- Closes the top of a hollow vertical ram, and carries what is fixed there.
- Origin: ram axis; y points to the rear.
- Below: the ram's end, 92 mm square with a 70 mm bore and M6 threads 17 deep on a 72 mm square. Also a bellows frame, 190 mm square and 4 thick, with M4 threads on a 170 mm square.
- Above: a chain bracket with a 5 mm foot and two 6.6 mm holes at x = ±20, y = -55. It pushes with up to 90 N sideways, 110 mm up. Its foot spans x = ±38 and y = -69 to -25, over two of the ram's screws.
- An air hose and a cable enter the ram through M16 glands at x = ±14, y = -10.
- Behind: a cable chain rises with its front face at y = 125 and mustn't be touched.
- The plate rides on the ram, so its weight counts. 40 a year.

Everything meets on two flat, parallel faces, so this is a milled plate, in 6061 because the drive lifts it on every stroke.

It measures 200 mm square, which laps the bellows frame by 5 mm all round to shed grit and stays 25 mm clear of the rising chain.

The chain bracket's screws decide the thickness. They lie outside the ram, so their thread must be in the plate itself. At 12 mm, an M6 x 16 screw through the 5 mm foot gets 11 mm of thread, plenty in aluminium. The load is 90 N x 110 mm = 10 N m.

Four counterbores, 6.5 mm deep, sink the ram's M6 screws and leave 5.5 mm under their heads. The M4 screws for the bellows frame pass straight through. Both gland holes open into the ram's bore, so the leads drop in without a bend at the plate.

CAD program (FreeCAD, mm):

```python
"""Top plate."""

import FreeCAD as App
import Part
from FreeCAD import Vector

CLEAR = {3: 3.4, 4: 4.5, 5: 5.5, 6: 6.6, 8: 9, 10: 11, 12: 13.5, 16: 17.5}
SINK = {4: 8, 5: 10, 6: 11, 8: 15}  # counterbores for ISO 4762
RAM_BOLTS = 72
CAP_PLATE = 200
CAP_PLATE_R = 6
TOP_T = 12
Z_FRAME_BOLTS = 170
CHAIN = {"X": (118, 35, 56, 100), "Y": (90, 35, 46, 100), "Z": (50, 30, 42, 75)}
Z_CHAIN_Y = 65
POST_BOLTS = 40
POST_BOLT = 30
Z_DOWN_Y = Z_CHAIN_Y - CHAIN["Z"][3]
POST_Y = Z_DOWN_Y - CHAIN["Z"][1] / 2
GLAND_PITCH = 28
UP = Vector(0, 0, 1)


def row(count, pitch, middle=0):
    return [middle + (i - (count - 1) / 2) * pitch for i in range(count)]


def grid(xs, ys, zs):
    xs, ys, zs = (v if isinstance(v, (list, tuple)) else [v] for v in (xs, ys, zs))
    return [Vector(x, y, z) for x in xs for y in ys for z in zs]


def pair(pitch, middle=0):
    return row(2, pitch, middle)


def drilled(shape, points, way, d, depth):
    """Holes in the face that looks that way."""
    return shape.cut([Part.makeCylinder(d / 2, depth, p, way * -1) for p in points])


def counterbored(shape, points, way, m, through, depth=None):
    shape = drilled(shape, points, way, CLEAR[m], through)
    return drilled(shape, points, way, SINK[m], depth or m + 0.5)


RAM_HOLES = (pair(RAM_BOLTS), pair(RAM_BOLTS))
Z_FRAME_HOLES = (pair(Z_FRAME_BOLTS), pair(Z_FRAME_BOLTS))
TOP_GLANDS = grid(pair(GLAND_PITCH), Z_DOWN_Y, TOP_T)


def make_top_plate():
    p = Part.makeBox(CAP_PLATE, CAP_PLATE, TOP_T, Vector(-CAP_PLATE / 2, -CAP_PLATE / 2, 0))
    p = p.makeFillet(CAP_PLATE_R, [e for e in p.Edges if e.BoundBox.ZLength > TOP_T / 2])
    p = counterbored(p, grid(*RAM_HOLES, TOP_T), UP, 6, TOP_T)
    p = drilled(p, grid(*Z_FRAME_HOLES, TOP_T), UP, CLEAR[4], TOP_T)
    p = drilled(p, grid(pair(POST_BOLTS), POST_Y - POST_BOLT, TOP_T), UP, 6, TOP_T)
    p = drilled(p, TOP_GLANDS, UP, 16, TOP_T)
    return p


result = make_top_plate()
Part.show(result)
```
